- Balances the knob on a fly reel's crank, so that fast winding does not shake the rod.
- It sits on the crank's flat face (the datum), 25 mm from the shaft. The eye there is 11.6 mm across, with a 0.4 mm chamfer.
- An M2.5 screw comes up through the eye and stands 3.8 mm above the face.
- On the other arm, knob, pin and collar weigh 5.0 g together at 27 mm from the shaft. Match their moment to within 15 percent.
- Stay within 34 mm of the shaft's axis and no taller than the knob, 18 mm.
- Fingers and line brush past it: no sharp edges.
- Bright metal without a coating, for river use.
- 300 a year.

The moment to match is 5.0 × 27 = 135 g·mm, which at 25 mm asks for about 5.4 g. A small, dense piece does this best. Nickel silver, at 8.7 g/cm³, also polishes bright and needs no coating.

The piece is 7.2 mm high with a volume of about 0.56 cm³, so it weighs 4.9 g and gives 122 g·mm. That leaves about 10 percent unbalanced.

The base is 11 mm across, close to the flat of the eye. Above it the side draws in to a 9.6 mm waist and flares to a brim of about 12.2 mm, which puts metal above the eye without a wider seat. The brim is rounded to 0.8 mm and the top domed by 2.4 mm, so line slides off.

It is tapped M2.5, 5 mm deep, from below, so no screw shows. The tapping and the waist are done on the bar; the dome is turned in soft jaws.

CAD program (OpenSCAD, mm):

```openscad
// Counterweight.

$fn = 96;

EDGE = 0.2;
M2_5 = [2.5, 0.45];
TAP_DEPTH = 5;
// the brim before it is rounded
WEIGHT_D = 13.8;
WEIGHT_H = 7.2;
WEIGHT_BASE_D = 11;
WAIST_D = 9.6;
WEIGHT_DOME = 2.4;
WEIGHT_R = 0.8;

ARC_STEPS = 24;
EPS = 0.01;

// Centre of the circle through three points.
function arc_centre(a, b, c) =
    let (u = b - a, v = c - a)
    a + [v.y * (u * u) - u.y * (v * v), u.x * (v * v) - v.x * (u * u)] / (2 * cross(u, v));

// Points of an arc, without its first one.
function arc(centre, r, from, to) = [
    for (i = [1 : ARC_STEPS])
        let (a = from + (to - from) * i / ARC_STEPS)
        centre + r * [cos(a), sin(a)]
];

// A blind thread from z = 0 upward, drilled two pitches deeper.
module tapped_hole(d, pitch) {
    translate([0, 0, -EPS]) {
        cylinder(d = d, h = TAP_DEPTH + EPS);
        cylinder(d = d - pitch, h = TAP_DEPTH + 2 * pitch + EPS);
    }
}

base = [WEIGHT_BASE_D / 2, 2 * EDGE];
brim = [WEIGHT_D / 2, WEIGHT_H - WEIGHT_DOME];

// the dome is a sphere centred on the axis
dome_r = (pow(brim.x, 2) + pow(WEIGHT_DOME, 2)) / (2 * WEIGHT_DOME);
dome_c = [0, WEIGHT_H - dome_r];

waist_c = arc_centre(base, [WAIST_D / 2, brim.y / 2], brim);
waist_r = norm(base - waist_c);

// the brim's rounding touches the dome from inside and the waist from outside
span = waist_c - dome_c;
along = (pow(dome_r - WEIGHT_R, 2) - pow(waist_r + WEIGHT_R, 2) + span * span) / (2 * norm(span));
across = sqrt(pow(dome_r - WEIGHT_R, 2) - pow(along, 2));
brim_c = dome_c + (along * span + across * [-span.y, span.x]) / norm(span);

base_a = atan2(base.y - waist_c.y, base.x - waist_c.x) + 360;
waist_a = atan2(brim_c.y - waist_c.y, brim_c.x - waist_c.x);
dome_a = atan2(brim_c.y - dome_c.y, brim_c.x - dome_c.x);

module section() {
    polygon(concat(
        [[0, 0], [WEIGHT_BASE_D / 2, 0], base],
        arc(waist_c, waist_r, base_a, waist_a),
        arc(brim_c, WEIGHT_R, waist_a - 180, dome_a),
        arc(dome_c, dome_r, dome_a, 90)
    ));
}

module weight() {
    difference() {
        rotate_extrude() section();
        tapped_hole(M2_5[0], M2_5[1]);
    }
}

weight();
```
